- Sits on a gearmotor's shaft and drives two gears of a vessel rotator, on opposite sides.
- Datum: the shaft's free end.
- Shaft 40.05 mm, up to a 45 mm shoulder at 44. A 12 x 8 x 40 key stands 3 mm out of it.
- Mates: 36 teeth at 128 mm and 18 teeth at 92 mm, both module 4, 20°, from 0 to 35.
- From 36.5 on, the case's cover surrounds the shaft with a 110 mm bore.
- Peak torque 1,010 N·m at under 2 rpm, both ways. It normally splits between the mates, but one roller may slip.
- Greased and enclosed.
- 60 pieces a year.

The two centre distances ask for 28 teeth of module 4, which are 120 mm over their tips. That doesn't pass into the cover's 110 mm bore, so the teeth stop at 35 mm and a 60 mm hub goes on to the shaft's shoulder at 44.

If one roller slips, a single mesh takes 1,010 / 0.056 = 18 kN: 18,000 / (35 x 4 x 0.35) = 367 MPa at the root. That calls for case-hardened 16MnCr5, hobbed before hardening.

The key alone would be overloaded: 50 kN on 28 x 3 mm is 600 MPa. So the bore is ground to 40 mm, 0.05 under the shaft. That press fit gives about 110 MPa under the teeth and 73 under the hub, and, less the keyway's width, holds some 1,200 N·m at a friction of 0.12. The keyway is a second hold. The pinion goes on warm: pressed on cold, it would load the gearmotor's bearings with up to 1,200 / 0.02 = 60 kN. At 170 °C its bore is 0.07 mm wider and slides over the shaft; lead-ins at both ends of the bore guide it.

The part in FreeCAD (millimetres):

```python
"""Roller pinion."""

import math
import FreeCAD as App
import Part
from FreeCAD import Vector

LEAD_IN = 0.6


def polar(r, angle):
    return Vector(r * math.cos(math.radians(angle)), r * math.sin(math.radians(angle)), 0)


BACKLASH = 0.06  # of the module
ROLLER_IDLER = (4, 28)
ROLLER_FACE = 35
PINION_HUB = (60, 44)
GEARMOTOR_SHAFT = 40
GEARMOTOR_KEY = (12, 8, 40, 5)
Z = Vector(0, 0, 1)


def keyway_top(d, key):
    return d / 2 + key[1] - key[3] + 0.3


def keyway(d, length, key):
    return Part.makeBox(keyway_top(d, key), key[0], length, Vector(0, -key[0] / 2, 0))


def spline(points):
    curve = Part.BSplineCurve()
    curve.interpolate(points)
    return curve.toShape()


def gear_outline(module, teeth):
    """Involute teeth, 20 degrees, with the root that a hob (ISO 53) leaves; a tooth lies on +x."""
    pitch, alpha, step = module * teeth / 2, math.radians(20), 360 / teeth
    tip, corner, half = pitch + module, 0.3 * module, module * (math.pi / 2 - BACKLASH) / 2
    deep = 1.25 * module - corner
    aside = module * math.pi / 2 - half - deep * math.tan(alpha) - corner / math.cos(alpha)

    def flank(r):
        roll = math.acos(pitch * math.cos(alpha) / r)
        return r, math.degrees(half / pitch + math.tan(alpha) - alpha - math.tan(roll) + roll)

    def root(slope):
        x, y = pitch - deep - corner * math.sin(slope), deep / math.tan(slope) + corner * math.cos(slope)
        return math.hypot(x, y), step / 2 - math.degrees(math.atan2(y, x) - (deep / math.tan(slope) - aside) / pitch)
    foot = [root(math.radians(a)) for a in (90, 55, 36, 26, 20)]
    side = [foot[-1]] + [flank(foot[-1][0] + (tip - foot[-1][0]) * f) for f in (0.12, 0.35, 0.65, 1)]
    tooth = [
        spline([polar(r, -a) for r, a in foot]),
        spline([polar(r, -a) for r, a in side]),
        Part.Arc(polar(tip, -side[-1][1]), Vector(tip, 0, 0), polar(tip, side[-1][1])).toShape(),
        spline([polar(r, a) for r, a in reversed(side)]),
        spline([polar(r, a) for r, a in reversed(foot)]),
        Part.Arc(polar(*foot[0]), polar(foot[0][0], step / 2), polar(foot[0][0], step - foot[0][1])).toShape(),
    ]
    return Part.Face(Part.Wire([edge.rotated(Vector(), Z, k * step) for k in range(teeth) for edge in tooth]))


gear = ROLLER_IDLER
face = ROLLER_FACE
bore = GEARMOTOR_SHAFT
key = GEARMOTOR_KEY
hub = PINION_HUB

long = hub[1]
wheel = gear_outline(*gear).extrude(Z * face)
wheel = wheel.fuse(Part.makeCylinder(hub[0] / 2, long - face, Vector(0, 0, face)))
wheel = wheel.cut(Part.makeCylinder(bore / 2, long))
wheel = wheel.cut(Part.makeCone(bore / 2, bore / 2 + LEAD_IN, LEAD_IN, Vector(0, 0, long - LEAD_IN)))
wheel = wheel.cut(Part.makeCone(bore / 2 + LEAD_IN, bore / 2, LEAD_IN))
wheel = wheel.cut(keyway(bore, long, key))

result = wheel
Part.show(result)
```
